A router's travelling gantry drags its cables in a chain along the left side of the base. We need the shelf on which the chain's lower run lies and to which its fixed end is attached.

Take the outer face and underside of the left side rail as datum. The base is 518 mm long over its end plates. Two M4 screws already pass through the rail into those plates, 7.5 mm from each end and 23 mm above the underside; the shelf may share them. The chain is 25 mm wide, its middle 19.5 mm out from the rail, its underside 3 mm above the datum. Its fixed link has two M3 countersunk holes, 8 mm apart across the chain, 8.5 mm from the rear end. The bench is 7 mm below the datum.

The load is only chain and cables, well under 1 kg, in a dusty workshop. 400 a year.

The job is a straight floor and a wall to hang it from, so a stock angle does it: 6063, 38.1 × 38.1 × 3 mm, sawn to 518 mm, drilled and anodised. At 400 a year a special section would gain nothing.

The upright leg lies against the rail. Two 4.5 mm holes, 503 mm apart and 23 mm up, let the rail's own M4 screws hold both pieces, so the tray needs no fixings of its own.

The floor's top is 3 mm above the datum, as the chain asks. The chain covers 7 to 32 mm from the rail, which leaves 4 mm to the upright leg and 6 mm to the outer edge. That is too little for a cap head at the front M4 screw: on its washer it stands 4.8 mm out from the leg, and near the front of the gantry's travel the chain's bend comes down beside it and would foul it by 0.8 mm. The screws are therefore M4 × 16 button heads, 3 mm high with their washers, which leaves the chain 1 mm. The rear one could keep a cap head, but with two alike they can't be swapped.

Two M3 threads go right through the floor for the fixed link. Three millimetres is six turns of thread, enough for a chain that only tugs. Tapping the floor avoids nuts underneath, where the bench is only 7 mm away.

The model, in FreeCAD:

```python
"""Chain tray. x = 0 is the rail's outer face, z = 0 its underside; y = 0 is the middle of the length, with the rear end at -y."""

import FreeCAD as App
import Part
from FreeCAD import Vector

UP = Vector(0, 0, 1)
LEFT = Vector(-1, 0, 0)
SIDES = (-1, 1)
PLATE = 15
CLEAR = {3: 3.4, 4: 4.5, 5: 5.5, 6: 6.6, 8: 9}
FOOT_H = 7
ANGLE, ANGLE_T = 38.1, 3
END_W = 420
FRONT_Y, BASE_L = 13, 518
MID_Y = FRONT_Y + BASE_L / 2
END_PITCH = BASE_L - PLATE
RAIL_SCREW_Z = 30
GANTRY_W = 440
Y_CHAIN_W = 25
Y_CHAIN_X, Y_CHAIN_START = -(GANTRY_W + Y_CHAIN_W) / 2, 530
CHAIN_SCREWS = [(7.5, -4), (7.5, 4)]  # along and across the fixed end link


def drilled(shape, points, normal, d, depth):
    return shape.cut([Part.makeCylinder(d / 2, depth, Vector(*p), -normal) for p in points])


ANGLE_SECTION = [(0, 0), (ANGLE, 0), (ANGLE, ANGLE_T), (ANGLE_T, ANGLE_T), (ANGLE_T, ANGLE), (0, ANGLE)]
ANGLE_HOLES = [(0, s * END_PITCH / 2, RAIL_SCREW_Z - FOOT_H) for s in SIDES]  # for M4 x 16 button heads: at the front a cap head would foul the chain
RAIL_X = END_W / 2 + ANGLE_T
TRAY_TAPS = [(-Y_CHAIN_X - RAIL_X + across, MID_Y - Y_CHAIN_START + along, ANGLE_T) for along, across in CHAIN_SCREWS]

corners = [Vector(x, -BASE_L / 2, z) for x, z in ANGLE_SECTION]
section = Part.Face(Part.makePolygon(corners + corners[:1]))
tray = section.extrude(Vector(0, BASE_L, 0))
tray = drilled(tray, ANGLE_HOLES, LEFT, CLEAR[4], ANGLE_T)
tray = drilled(tray, TRAY_TAPS, UP, 3, ANGLE_T)

result = tray
Part.show(result)
```
